A leg's length is set by sliding a flat bar along the link's carrier plate. Design the seat that holds the bar there; four a machine, 160 a year.

Datum: the seat's centre on the carrier's inner face, y up the leg, z negative toward the wearer.

- Carrier: 8 mm plate with four M5 threads, 28 apart across and 70 along.
- Bar: 44 wide, 12 thick, lying from z −16 to −28. It has 6.6 mm holes on its centre line every 10 mm, and is held by two M6 screws 40 apart, put in from the wearer's side. Its end lies between y +36 and +76, depending on the setting.
- Load: 140 N m in the bar's plane.
- Strap fittings stand on the carrier at x ±28.5, from y +23 up.

The technician resets the bar with one key. Keep it light.

Two screws 40 mm apart would each see 140 / 0.04 = 3.5 kN sideways, so the bar lies in a channel that takes the torque instead. The channel is 44.2 mm wide, with lips 6 mm high and 5.9 thick. At the longest setting 82 mm of bar are still inside, and the couple on the lips is at least 140 / 0.082 = 1.7 kN.

The block is 56 × 92 mm, 0.5 mm short of the strap fittings on each side, and milled from 6061. Channel, windows and holes are cut from one side, then the back is faced to height.

Its floor is 16 mm thick. That brings the bar to its level and gives the M6 screws a full thread. The four M5 heads are sunk 7.5 mm, under the sliding bar. Two windows, 13 × 50 mm, take out about 54 g.

The part in OpenSCAD (millimetres):

```openscad
// Bar rail.

$fn = 96;

OUTPUT_Z = -16;
BAR_W = 44;
RAIL_SIZE = [56, 92];
RAIL_LIP = 6;
RAIL_SCREWS = [28, 70];
RAIL_SINK = 7.5;
RAIL_WINDOW = [13, 50];
RAIL_WINDOW_X = 13.5;
BAR_SCREW_PITCH = 40;
CLEAR_5 = 5.5;
COUNTERBORE_5 = 9.5;
eps = 0.01;

function grid(pitches, x = 0, y = 0) =
    [for (i = [-1, 1], j = [-1, 1]) [x + i * pitches[0] / 2, y + j * pitches[1] / 2]];

module rounded_rectangle(size, r) {
    offset(r = r)
        square([size[0] - 2 * r, size[1] - 2 * r], center = true);
}

// Round holes along z, from z0 up to z1.
module bore(points, d, z0, z1) {
    for (p = points)
        translate([p[0], p[1], z0])
            cylinder(d = d, h = z1 - z0);
}

module rail() {
    difference() {
        translate([0, 0, OUTPUT_Z - RAIL_LIP])
            linear_extrude(height = RAIL_LIP - OUTPUT_Z)
                difference() {
                    rounded_rectangle(RAIL_SIZE, 4);
                    for (s = [-1, 1])
                        translate([s * RAIL_WINDOW_X, 0])
                            rounded_rectangle(RAIL_WINDOW, 5);
                }
        translate([-(BAR_W + 0.2) / 2, -RAIL_SIZE[1], OUTPUT_Z - RAIL_LIP - eps])
            cube([BAR_W + 0.2, 2 * RAIL_SIZE[1], RAIL_LIP + eps]);
        bore(grid(RAIL_SCREWS), CLEAR_5, OUTPUT_Z - eps, eps);
        bore(grid(RAIL_SCREWS), COUNTERBORE_5, OUTPUT_Z - eps, OUTPUT_Z + RAIL_SINK);
        bore([for (s = [-1, 1]) [0, s * BAR_SCREW_PITCH / 2]], 6, OUTPUT_Z - eps, eps);
    }
}

rail();
```
